- Live copper straps at 600 V end close to the earthed top wall of a busway plug-in box. This part lines the wall, so that nothing flashes across to it or to its edge at the duct.
- Datums: the duct face for depth, the wall's inner face for height.
- The strap ends are 14.5 mm down and 37.5 mm out. Their screws end 30 mm out, about 21.5 mm down.
- The wall is flat for 87.5 mm either side of centre. Beyond that it curves into its weld tabs.
- The wall has two 4.2 mm holes, 79 mm either side of centre and 85 mm out.
- An insulating base leaves 5 mm free under the wall. Its partition walls end 100 mm out.
- Three plug tubes point into the duct, one on centre and one 61 mm to either side. The highest comes within 32 mm of the wall.
- It goes in from the duct side after the base. No load but handling; dust, 40 °C.
- Quantity: 2,000 a year.

Air gives only 14.5 mm between strap and wall, and American practice asks for 25.4 mm between live and earthed metal at 600 V. So the liner is no spare: it makes up for the missing 10.9 mm, and the box mustn't go live without it. It can still be thin, as dry fibre withstands several kilovolts per millimetre. I use 1 mm vulcanised fibre. It insulates, takes a soft fold and is cut flat with a steel-rule die, which suits 2,000 a year better than a mould. At 1 mm it also leaves 4 mm free above the base.

The sheet lies against the wall and reaches 100 mm out, as far as the base's partitions. It is 174 mm wide, which keeps it on the flat part of the wall.

At the duct end it folds down, with a 2 mm inside radius, into a flap about 7 mm from the duct face. A straight line from a screw's end to the wall's edge crosses that plane about 5 mm below the wall. The flap is 23 mm deep, and still 12.5 mm at its shallowest, so it blocks the line across its whole width.

The flap's lower edge has three scallops above the tubes, and its outer corners are cut away. Two 4.2 mm holes match the wall's and take 4 mm rivets.

The model, in CadQuery:

```python
"""Barrier. Fibre liner under the top wall, folded down over the straps."""

import cadquery as cq

BARRIER_T, BARRIER_Y, BARRIER_RIVET = 1, 7, (79, 85)
TUBE_X = 61


def both_sides(half):
    """The points of a right half, followed by their mirror images."""
    return [*half, *[(-x, y) for x, y in reversed(half)]]


t, half, drop = BARRIER_T, 87, 23
inside = 2  # bend radius
outer_y, inner_y = BARRIER_Y - t / 2, BARRIER_Y + t / 2
bend_y, bend_z = inner_y + inside, -t - inside

barrier = (
    cq.Workplane("YZ")
    .moveTo(outer_y, -drop)
    .lineTo(outer_y, bend_z)
    .tangentArcPoint((bend_y, 0), relative=False)
    .lineTo(100, 0)
    .lineTo(100, -t)
    .lineTo(bend_y, -t)
    .tangentArcPoint((inner_y, bend_z), relative=False)
    .lineTo(inner_y, -drop)
    .close()
    .extrude(half, both=True)
)

scallops = (
    cq.Workplane("XZ")
    .pushPoints([(0, -41), *both_sides([(TUBE_X - 1, -45)])])
    .circle(26)
    .extrude(-2 * BARRIER_Y)
)
corners = (
    cq.Workplane("XZ")
    .pushPoints(both_sides([(half, -drop)]))
    .rect(19, 21)
    .extrude(-2 * BARRIER_Y)
    .edges("|Y")
    .fillet(4)
)

result = (
    barrier.cut(scallops)
    .cut(corners)
    .copyWorkplane(cq.Workplane("XY"))
    .pushPoints(both_sides([BARRIER_RIVET]))
    .hole(4.2)
)
```
